A truck's steered drive unit needs a fixed mark for "straight ahead". An inductive switch on the frame looks for this part, which turns with the drive. Distances are from the vertical steering axis and the underside of the steering gear.

- The gear's flat underside has two M4 threads on one radius, 83 and 97 mm from the axis.
- The switch is M12 with a range of 4 mm. It points at the axis, 28 mm below the gear, and its face is 115 mm out.
- Straight ahead lies midway between the two switching edges, which should come about 4 degrees to either side.
- The drive can sink 10 mm or rise 4 mm against the frame, and the switch must still see its target fully.
- The top of the drive wheel is 48 mm below the gear.
- One per truck, 300 a year.

The switch responds best to plain steel, so the flag is 3 mm S235, laser-cut, folded once and zinc plated. One leg lies under the gear on two M4 screws, which keep it from twisting. The other hangs down with its outer face at 113 mm, 2 mm from the switch.

The width sets the switching angle: 8 mm to either side at a radius of 113 is 4 degrees. Both edges are straight laser cuts.

The suspension's travel sets the length. The switch's face covers 22 to 34 mm below the gear. When the drive rises 4 mm this becomes 26 to 38, and when it sinks 10 mm it becomes 12 to 24. The leg hangs to 42 and is straight from 6 mm down, so it covers the face in both cases. It still ends 6 mm above the top of the wheel.

CAD program (build123d, mm):

```python
"""Steering flag."""

import math
from build123d import *

FLAG_R, FLAG_W, FLAG_T, FLAG_FOOT, FLAG_DROP, FLAG_SCREWS = 113, 16, 3, 37, 42, [(-83, 0), (-97, 0)]
CLEAR = {3: 3.4, 4: 4.5, 5: 5.5, 6: 6.6, 8: 9, 10: 11}
CUT = Mode.SUBTRACT


def sin(degrees):
    return math.sin(math.radians(degrees))


def cos(degrees):
    return math.cos(math.radians(degrees))


def heading(a, b):
    return math.degrees(math.atan2(b[1] - a[1], b[0] - a[0]))


def outline(corners, mode=Mode.ADD):
    """A polygon in the open sketch; a corner's third number is its radius."""
    ring = [c[:2] for c in corners]
    clockwise = sum(a[0] * b[1] - b[0] * a[1] for a, b in zip(ring, ring[1:] + ring[:1])) < 0
    face = Face(Wire.make_polygon(ring[::-1] if clockwise else ring))
    for x, y, radius in (c for c in corners if len(c) == 3):
        face = face.fillet_2d(radius, [face.vertices().sort_by_distance((x, y, 0))[0]])
    add(face, mode=mode)


def parallel(line, by):
    """An open line of corners, moved to its left, with radii to suit."""
    ways = [heading(a, b) for a, b in zip(line, line[1:])]
    moved = []
    for corner, before, after in zip(line, ways[:1] + ways, ways + ways[-1:]):
        turn = (after - before + 180) % 360 - 180
        reach, way = by / cos(turn / 2), before + turn / 2 + 90
        moved.append((corner[0] + reach * cos(way), corner[1] + reach * sin(way), *[r - by * math.copysign(1, turn) for r in corner[2:]]))
    return moved


def folded(line, thickness):
    """The section of a bent sheet that lies to the left of the line."""
    outline([*line, *reversed(parallel(line, thickness))])


def disc(d, z0, z1, spots=((0, 0),), mode=Mode.ADD):
    add([Solid.make_cylinder(d / 2, z1 - z0, Plane((x, y, z0))) for x, y in spots], mode=mode)


with BuildPart() as flag:  # hangs under the ring gear, and gives the zero switch two square edges
    with BuildSketch(Plane.XZ):
        folded([(FLAG_FOOT - FLAG_R, 0), (-FLAG_R, 0, 2 * FLAG_T), (-FLAG_R, -FLAG_DROP)], FLAG_T)
    extrude(amount=FLAG_W / 2, both=True)
    disc(CLEAR[4], -FLAG_T, 0, FLAG_SCREWS, CUT)

result = flag.part
```
